Design the upper half of the clamp that holds a drone's motor pod on its arm.

Datum: rotor axis at x 0, tube axis at z 0; the arm comes from −x.

- The carbon tube is 38 mm across and ends at x −49.
- The pod's saddle supports it from below, from x −87. The saddle's top faces are at z −0.5 and 62 mm wide over the lugs. They have M3 threads at x −82 and −72, y ±27.5.
- The motor's bell, 90 mm across, spins above z 1.5. Propeller blades sweep above z 30.
- Full thrust is 120 N upward at x 0. It tips the pod, so the tube pushes up on this part near x −87 with 120 × 49 / 38 = 155 N.
- The grip must hold under vibration and spray, and the tube's open end should be covered.

Yearly need: 1,200.

155 N is little; a firm grip on the tube governs. The cap is a half barrel 44 mm across with a 3 mm wall and two lugs 4.5 mm thick. Its underside lies at z 0.5, which leaves a 1 mm gap to the saddle, so the four M3 screws squeeze the tube before the lugs can meet.

The screws pull 7 mm outside the middle of the wall, so the wall bends as they tighten. 7075-T6 has nearly twice the yield of 6061, but the tight screws keep the wall in tension, and in the spray T6 can then crack by stress corrosion and let the pod go. So the cap is milled from 7075-T73, which resists this. It yields at about 435 MPa against 276 for 6061, nearly 1.6 times as much, and allows the thin section.

The bore stops at the tube's end, x −49. A 1.5 mm wall beyond it covers the open tube and ends at x −47.5, which is 2.5 mm from the spinning bell. The lugs are full width only beside the screws, then taper to a 45 mm waist.

It is milled from the end for bore and barrel, then from below for lugs and holes. Three grooves, 1 mm deep, cross the crown.

The model, in build123d:

```python
"""Tube cap, of 7075-T73: under the screws' lasting pull, T6 can crack in the spray."""

from build123d import *

OUTER_ARM = 424
TUBE_D = 38
CLEAR = {3: 3.4, 4: 4.5, 5: 5.5}
OUTER_SHOULDER = 5
OUTER_TUBE_L = 370
SPLIT = 0.5
SADDLE_X = -87
SADDLE_D = 44
LUG_HALF = 31
LUG_END = -66
CAP_LUG_Z = 5
CAP_END = -47.5
TUBE_END = OUTER_SHOULDER + OUTER_TUBE_L - OUTER_ARM
CAP_GROOVES, CAP_GROOVE = (-78, -66, -60), (2, 1)
PINCH_SCREWS = [(x, y) for x in (-82, -72) for y in (-27.5, 27.5)]
CORNER_R = {6: 3.2, 10: 5.2, 14: 7.2}  # inside corners, by the end mill that leaves them
UP = (Align.CENTER, Align.CENTER, Align.MIN)
DOWN = (Align.CENTER, Align.CENTER, Align.MAX)


def tube_cap_sketch():
    with BuildSketch() as sketch:
        Circle(SADDLE_D / 2)
        Rectangle(2 * LUG_HALF, 2 * CAP_LUG_Z)
        fillet(sketch.vertices().filter_by(lambda v: abs(v.Y - CAP_LUG_Z) < 0.01 and abs(v.X) < LUG_HALF - 1), CORNER_R[10])
        with Locations((0, SPLIT)):
            Rectangle(SADDLE_D * 2, SADDLE_D, align=(Align.CENTER, Align.MAX), mode=Mode.SUBTRACT)
    return sketch.sketch


def tube_cap_plan():
    waist = SADDLE_D / 2 + 0.5
    half = [(SADDLE_X, LUG_HALF), (LUG_END, LUG_HALF), (LUG_END + 14, waist), (CAP_END, waist)]
    with BuildSketch() as sketch:
        Polygon(*[(x, -y) for x, y in half], *half[::-1], align=None)
        fillet(sketch.vertices().filter_by(lambda v: abs(v.X - half[2][0]) < 0.01), CORNER_R[14])
    return sketch.sketch


with BuildPart() as cap:
    extrude(Plane.YZ.offset(SADDLE_X) * tube_cap_sketch(), amount=CAP_END - SADDLE_X, dir=(1, 0, 0))
    extrude(tube_cap_plan(), amount=SADDLE_D, dir=(0, 0, 1), mode=Mode.INTERSECT)
    with Locations(Pos(TUBE_END, 0, 0) * Rot(0, -90, 0)):
        Cylinder(TUBE_D / 2, -SADDLE_X, align=UP, mode=Mode.SUBTRACT)
    with Locations(*PINCH_SCREWS):
        Hole(CLEAR[3] / 2)
    with Locations(*[(x, 0, SADDLE_D / 2) for x in CAP_GROOVES]):
        Box(CAP_GROOVE[0], SADDLE_D, CAP_GROOVE[1], align=DOWN, mode=Mode.SUBTRACT)

result = cap.part
```
